- Gear and shaft in one: takes a robot wrist's drive from a right-angle gear to a belt pulley, or back. Three per robot, 1,800 a year.
- Datum z = 0 where the gear axes cross.
- Mating gear: 18 teeth, module 2.5, equal speed.
- On the shaft, in order: bearing pair 30 × 55 × 26 from z = 36, seal sleeve 30 × 35 × 17, pulley hub 11 long with a 4 × 4 × 10 key, nut M30 × 1.5, 7 thick.
- In one of the three places a 15 mm shaft runs through the middle at another speed, on a 15 × 21 × 12 bearing with a 3 mm seal at the pulley end. In the others that end is capped.
- Peak torque 8.75 Nm, about 3,300 rpm, reversing.
- Gear end in oil, pulley end dry.

The two bearing rings only work as a pair if they stay pressed together, so one nut clamps the whole row: pulley, sleeve and both inner rings against a 36 mm shoulder at z = 36. At 30 Nm it gives about 30 / (0.17 × 0.03) = 5.9 kN, far above the gear's thrust of roughly 120 N.

The bore is 18 mm, which clears the 15 mm shaft, and opens to 21 mm from z = 79 for its bearing or a cap. The same piece then fits all three places. Under the key seat 2 mm of wall is left, the thinnest spot.

It is turned from 16MnCr5 and the teeth are milled, 9 mm wide. Case-hardening stops short of the thread, which starts at z = 88.5 under the pulley; a hard thread would be brittle. The bearing journal is ground last.

The part in CadQuery (millimetres):

```python
"""Cross bevel."""

import math
import cadquery as cq

SLIP = 0.04
BEARING_FIT = 0.01
LEAD_IN = 0.5
PITCH = {3: 0.5, 4: 0.7, 5: 0.8, 6: 1, 8: 1.25, 10: 1.5, 12: 1.75, 14: 1.5, 16: 2, 30: 1.5, 32: 1.5}
KEY = 4
KEY_SEAT = 2.5
SHORT_KEY = 10
BEARINGS = {"6004": (20, 42, 12), "6907": (35, 55, 10), "7006": (30, 55, 26), "6010": (50, 80, 16), "6816": (80, 100, 10), "6701": (12, 18, 4), "3202": (15, 35, 15.9)}
NUT_THREAD = 30
NUT_T = 7
NEEDLE_WALL = 3
CROSS_BEARING = 36
PITCH_SHAFT_D = 15
BEVEL_MODULE, BEVEL_TEETH, BEVEL_FACE, BEVEL_BACKLASH, BEVEL_BORE, PULLEY_SEAT_D = 2.5, 18, 9, 0.2, 18, 30
ROLL_TRACK = (79, 96.5)
PULLEY_NUT = 90


def polar(r, angle):
    return r * math.cos(math.radians(angle)), r * math.sin(math.radians(angle))


def steps(z, *lands):
    """A stepped contour (r, z) from z on: each land is (diameter, where it ends)."""
    points = []
    for d, end in lands:
        points += [(d / 2, z), (d / 2, end)]
        z = end
    return points


def contour(outside, inside=None, lead=LEAD_IN):
    """The half section of a turned piece, with a lead-in chamfer on every square outer corner."""
    points = [*outside, *(inside or [(0, outside[0][1]), (0, outside[-1][1])])[::-1]]
    points = [cq.Vector(*p) for p, q in zip(points, points[1:] + points[:1]) if math.dist(p, q) > 1e-6]
    section = []
    for before, p, after in zip(points[-1:] + points, points, points[1:] + points[:1]):
        a, b = p - before, after - p
        size = min(lead, a.Length / 2.5, b.Length / 2.5)
        if p.x and size > 0.25 and a.normalized().cross(b.normalized()).z > 0.99:
            section += [p - a.normalized() * size, p + b.normalized() * size]
        else:
            section.append(p)
    return [(p.x, p.y) for p in section]


def spun(section):
    """A half section revolved about z."""
    return cq.Workplane("XZ").polyline(section).close().revolve(360, (0, 0), (0, 1))


def key_seat(d, z, length, width=KEY, depth=KEY_SEAT):
    """DIN 6885 seat on the +x side of a shaft."""
    plane = cq.Plane(origin=(d / 2 - depth, 0, z), xDir=(0, 0, 1), normal=(1, 0, 0))
    return cq.Workplane(plane).slot2D(length, width).extrude(width)


def flank_angle(r, module, teeth, backlash):
    """Half the angle of an involute tooth gap at radius r."""
    involute = lambda a: math.tan(a) - a
    pressure, pitch_r = math.radians(20), module * teeth / 2
    return math.pi / (2 * teeth) + backlash / (2 * pitch_r) + involute(math.acos(min(pitch_r * math.cos(pressure) / r, 1))) - involute(pressure)


CONE = BEVEL_MODULE * BEVEL_TEETH / math.sqrt(2)
TOE = 1 - BEVEL_FACE / CONE
BEVEL_BACK = 25


def heel(height):
    """(r, z) on the back cone, so far above the pitch cone."""
    return (CONE + height) / math.sqrt(2), (CONE - height) / math.sqrt(2)


def bevel_gap(z):
    """Root, middle and tip of one flank of the gap on +x, in the plane at z."""
    points = []
    for height in (-1.2 * BEVEL_MODULE, 0, 1.3 * BEVEL_MODULE):
        angle = math.sqrt(2) * flank_angle(CONE + height, BEVEL_MODULE, 2 * CONE / BEVEL_MODULE, BEVEL_BACKLASH / 2)
        r, level = heel(height)
        points.append(polar(r * z / level, math.degrees(angle)))
    return points


def bevel_contours(lands, bore):
    tip, root = heel(BEVEL_MODULE), heel(-1.2 * BEVEL_MODULE)
    toe_tip, toe_root = [(r * TOE, z * TOE) for r, z in (tip, root)]
    head = [(toe_tip[0] + 0.3, toe_tip[1] + 0.3), (tip[0] - 0.4, tip[1] - 0.3), (tip[0] - 0.4, tip[1] + 0.4), (CONE * math.sqrt(2) - BEVEL_BACK, BEVEL_BACK)]
    dish = [(toe_tip[0] - 0.3, toe_tip[1] + 0.3), toe_root, (bore / 2, toe_root[1]), (bore / 2, lands[-1][1])]
    return head + steps(BEVEL_BACK, *lands), dish


PULLEY_KEY = (ROLL_TRACK[0] + PULLEY_NUT) / 2
CROSS_END = PULLEY_NUT + NUT_T
CROSS_THREAD = PULLEY_NUT - PITCH[NUT_THREAD]  # the thread runs out under the pulley


def cross_bevel_contours():
    """A lock nut clamps the pulley, the seal's sleeve and both inner rings against the shoulder."""
    bore = BEARINGS["7006"][0]
    outside, inside = bevel_contours([(bore + 6, CROSS_BEARING), (bore + BEARING_FIT, ROLL_TRACK[0] - 0.5), (PULLEY_SEAT_D - SLIP / 2, CROSS_THREAD), (NUT_THREAD, CROSS_END)], BEVEL_BORE)
    return outside, [*inside[:-1], (BEVEL_BORE / 2, ROLL_TRACK[0]), *steps(ROLL_TRACK[0], (PITCH_SHAFT_D + 2 * NEEDLE_WALL, CROSS_END))]


contours = cross_bevel_contours()

sections = []
for z in (13, BEVEL_BACK + 0.5):
    root, middle, tip = bevel_gap(z)
    sections.append(
        cq.Workplane("XY", origin=(0, 0, z))
        .moveTo(*root)
        .threePointArc(middle, tip)
        .lineTo(tip[0], -tip[1])
        .threePointArc((middle[0], -middle[1]), (root[0], -root[1]))
        .close()
        .val()
    )
gap = cq.Workplane(obj=cq.Solid.makeLoft(sections, True))

part = spun(contour(*contours))
for i in range(BEVEL_TEETH):
    part = part.cut(gap.rotate((0, 0, 0), (0, 0, 1), i * 360 / BEVEL_TEETH))

result = part.cut(key_seat(PULLEY_SEAT_D, PULLEY_KEY, SHORT_KEY))
```
